On a spark-erosion machine the workpiece is live at about 90 V and the table under it is earthed. This pad goes under each foot of the two iron supports that carry the work. Taken from the axis of the M10 screw that holds the foot down, the foot reaches 20 one way and 68 the other, and is 50 wide. The screw enters the table and is at the table's potential; a separate bush insulates it from the support. At 69 from the screw, beyond the foot's long end, a splash panel may stand. The work weighs up to 400 kg, or 3.9 kN, and its level depends on all four pads being alike. Everything is wet with water-based emulsion. Yearly need: 800.

Two demands meet in this pad: it must insulate while wet, and it must not settle under a tightened screw. Phenolic laminate does both, where a softer plastic would creep and let the support tilt. Even if all the work's weight came on one foot, it would add only 3900 / (88 x 50) = 0.9 MPa to the screw's clamping pressure.

It is 8 thick, which lifts the foot clear of the emulsion lying on the table. The length of 88 matches the foot, because an overhang at the long end would run into the splash panel 1 mm away. Across, it is 56, or 3 beyond the foot on each side.

The hole is a plain 11 for the M10 screw. It needs no bush, since the pad itself doesn't conduct. Milling makes the two faces parallel, but the supports stand level only if the pads are equally thick too, so the four for one machine are finished at one setting of the cutter. At 800 a year a plain block with one hole needs no special tooling.

The part in CadQuery (millimetres):

```python
"""Insulating pad."""

import cadquery as cq

PAD_T = 8
SUPPORT_W = 50
SUPPORT_BOLT_X = 200
BEAM_X = 248
BEAM_W = 40

x_min = -20
x_max = BEAM_X + BEAM_W / 2 - SUPPORT_BOLT_X

result = (
    cq.Workplane("XY")
    .box(x_max - x_min, SUPPORT_W + 6, PAD_T, centered=(False, True, False))
    .translate((x_min, 0, 0))
    .edges("|Z")
    .fillet(3)
    .cut(cq.Workplane("XY").circle(11 / 2).extrude(PAD_T))
)
```
